- For a small mill's vertical slide, 500 a year: runs on the feed screw and passes its thrust to a roller plate.
- Datum: the screw's axis and the nut's middle.
- Screw: steel, trapezoidal 12 x 3, right-handed, core 8.5 mm.
- Two ground pins, 3.99 mm, cross the screw at 9.5 mm either side and are fixed in the plate above. Their heads, 5.5 across and 2 high, start 4.3 mm below the axis.
- The plate's underside is 8.7 mm above the axis; keep 0.3 clear, so that the nut can shift along the pins. Another plate lies 9.5 below.
- Posts stand 13.5 mm to either side. A coupling comes within 13 mm of the middle.
- Thrust 155 N running, 440 N in a jam; up to 1,200 rpm.
- Play 0.05 mm at most, free from 10 to 35 C. Grease only, in dusty air.

Acetal runs quietly on steel, needs little grease and is cheap to make. The nut is turned and threaded from rod, 26 mm across and 24 long, then milled for flats and pin holes.

The thread is cut to the screw with 0.022 mm of play. A long thread would bind as acetal grows faster than steel, so grease pockets at both ends leave only 10.6 mm at full depth. Over 15 K that shifts by 0.016 mm, less than the play. About 175 mm2 of flank remains: 0.9 MPa at 155 N, 2.5 in a jam.

Flats 8.4 mm from the axis keep the 0.3 mm gap to the plate. The pin holes are 3.97 mm, slightly tight, so they add no play along the screw; a firm push still shifts the nut. Recesses from both flats leave 8 mm of grip round each pin and sink the heads. In a jam the pins press with 220 / (4 x 8) = 7 MPa.

The part in CadQuery (millimetres):

```python
"""Drive nut. From its middle, z runs along the screw and x up toward the plate that the pins are fixed in."""

import math
import cadquery as cq

ROD_Z = 26.5
AXIS_Z = 23
LEAD = 3
FLANK = 15
SCREW_Y = 37
CARRIAGE_Y = 159
ROLLER_HUB_W = 8
WASHER_T = 1.2
CARRIAGE_Z = ROD_Z + ROLLER_HUB_W / 2 + WASHER_T
NUT_D, NUT_L, NUT_CONE, NUT_NOSE, NUT_EDGE, NUT_FLOAT = 26, 24, 3.2, 15, 0.7, 0.3
NUT_BORE, NUT_MAJOR, NUT_ROOT, NUT_MOUTH = 9, 12.5, 0.99, 13  # cut to the screw, with 0.02 of backlash
NUT_POCKET, NUT_POCKET_CONE = 5.5, 1.2
NUT_FLAT = CARRIAGE_Z - AXIS_Z - NUT_FLOAT
NUT_PHASE = (SCREW_Y - CARRIAGE_Y + LEAD / 2) % LEAD  # the nut's groove lies over the screw's crest
PIN_X = 9.5
PIN_D = 4
PIN_RECESS, PIN_GRIP = 6, 8  # recesses from both flats leave so much of the nut round a pin
NUT_PIN_HOLE = PIN_D - 0.03  # reamed to 0.02 under the 3.99 pin, so that it sits snug


def half_section(*points):
    """A sketch of (radius, z) points, to revolve about z."""
    return cq.Workplane("XZ").polyline(points).close()


def thread_groove(root_r, open_r, root_w):
    """One turn of a trapezoidal groove, from its root to where it opens."""
    open_w = root_w + 2 * abs(open_r - root_r) * math.tan(math.radians(FLANK))
    section = half_section((root_r, -root_w / 2), (open_r, -open_w / 2), (open_r, open_w / 2), (root_r, root_w / 2))
    turn = cq.Wire.makeHelix(LEAD, LEAD, root_r)
    return section.sweep(cq.Workplane(obj=turn), isFrenet=True).val()


r, end, bore, mouth = NUT_D / 2, NUT_L / 2, NUT_BORE / 2, NUT_MOUTH / 2
groove = thread_groove(NUT_MAJOR / 2, bore - 0.2, NUT_ROOT)
turns = NUT_L // LEAD // 2 - 1
one_end = [(bore, end - NUT_POCKET - NUT_POCKET_CONE), (mouth, end - NUT_POCKET), (mouth, end), (NUT_NOSE / 2, end),
           (r - NUT_EDGE, end - NUT_CONE), (r, end - NUT_CONE - NUT_EDGE)]
thread = cq.Workplane("XY").newObject(
    [
        groove.moved(cq.Location((0, 0, NUT_PHASE + (turn + 0.5) * LEAD), (0, 0, 1), 180))
        for turn in range(-turns - 1, turns)
    ]
)
nut = (
    half_section(*[(x, -z) for x, z in one_end], *reversed(one_end))
    .revolve(360, (0, 0, 0), (0, 1, 0))
    .cut(thread)
    .intersect(cq.Workplane("XY").box(2 * NUT_FLAT, 2 * NUT_D, 2 * NUT_L))
)
for up in (-1, 1):
    nut = nut.cut(
        cq.Workplane("YZ", origin=(up * PIN_GRIP / 2, 0, 0))
        .rarray(2 * PIN_X + PIN_RECESS, 1, 2, 1)
        .slot2D(2 * PIN_RECESS, PIN_RECESS)
        .extrude(up * r)
    )
nut = nut.cut(
    cq.Workplane("YZ")
    .pushPoints([(side * PIN_X, 0) for side in (-1, 1)])
    .circle(NUT_PIN_HOLE / 2)
    .extrude(r, both=True)
)

result = nut
```
